This toothed strip lets a welder wind a torch-carrying bar in and out by hand. It lies on a flat milled along a 25 mm steel tube, and the tube slides through a fixed housing 70 mm long.

The housing leaves a way 13 mm wide and 8.3 mm high above the flat. A 15-tooth steel pinion, module 1, 20 degrees, profile shift 0.3, meshes from one side. Its axis is square to the flat, 12.8 mm from the way's centre line, and its teeth begin 1.5 mm above the flat.

We need at least 230 mm of stroke. M5 cap screws with 8.5 mm heads, put through your part into the tube, are to act as the end stops. The knob takes up to 1.6 N m. Dust gets in and grease is rare. The tube's threads can follow your hole positions. 300 a year.

I start from the section: 12 × 8 mm fits the way with 0.5 mm at each side and 0.3 mm above. Free-cutting brass C360 runs on a steel pinion with little grease and mills quickly.

The teeth are on one edge, at a pitch of 3.14 mm and 2.25 mm deep. The tooth force is 1,600 / 7.5 = 213 N. Over the 6.5 mm of shared width, with a form factor of 0.48, that gives about 68 MPa.

Length follows from the stroke. The stop holes are 334 mm apart: less 70 mm of housing and 8.5 mm of screw head, 255.5 mm remains. With 8 mm beyond each hole, the rack is 350 mm long.

Four countersunk M3 screws, 90 mm apart, hold it down, so their heads pass through the housing. All holes sit 1.5 mm off centre, away from the teeth. This leaves 2.5 mm between an M5 hole and the tooth roots; on centre it would be 1 mm.

The part in CadQuery (millimetres):

```python
"""Rack."""

from math import pi, radians, tan
import cadquery as cq

METRIC = {2.5: (0.45, 2.9, 4.5, 2), 3: (0.5, 3.4, 5.5, 2.5), 4: (0.7, 4.5, 7, 3), 5: (0.8, 5.5, 8.5, 4), 6: (1, 6.6, 10, 5), 8: (1.25, 9, 13, 6), 10: (1.5, 11, 16, 8)}
backlash = 0.1
rack_h = 8
rack_w = 12
rack_near = -160
rack_l = 350
rack_module = 1
cross_teeth = 15
cross_y = 110
rack_screws, rack_stops, rack_screw_v = (-118, -28, 62, 152), (-152, 182), -1.5

rack_pitch = pi * rack_module
rack_gaps = [y for y in (cross_y + (k + cross_teeth % 2 / 2) * rack_pitch for k in range(-200, 200)) if rack_near + 2 < y < rack_near + rack_l - 2]

depth, edge = 2.25 * rack_module, rack_w / 2
half = lambda below: rack_pitch / 4 + backlash / 2 + (rack_module - below) * tan(radians(20))

outline = [(-edge, rack_near), (edge, rack_near)]
for y in rack_gaps:
    outline += [
        (edge, y - half(0)),
        (edge - depth, y - half(depth)),
        (edge - depth, y + half(depth)),
        (edge, y + half(0)),
    ]
outline += [(edge, rack_near + rack_l), (-edge, rack_near + rack_l)]

rack = (
    cq.Workplane("XY")
    .polyline(outline)
    .close()
    .extrude(rack_h)
    .faces(">Z")
    .workplane(origin=(0, 0, 0))
    .pushPoints([(rack_screw_v, y) for y in rack_screws])
    .cskHole(METRIC[3][1], 2.24 * 3, 90)
    .faces(">Z")
    .workplane(origin=(0, 0, 0))
    .pushPoints([(rack_screw_v, y) for y in rack_stops])
    .hole(METRIC[5][1])
)

result = rack
```
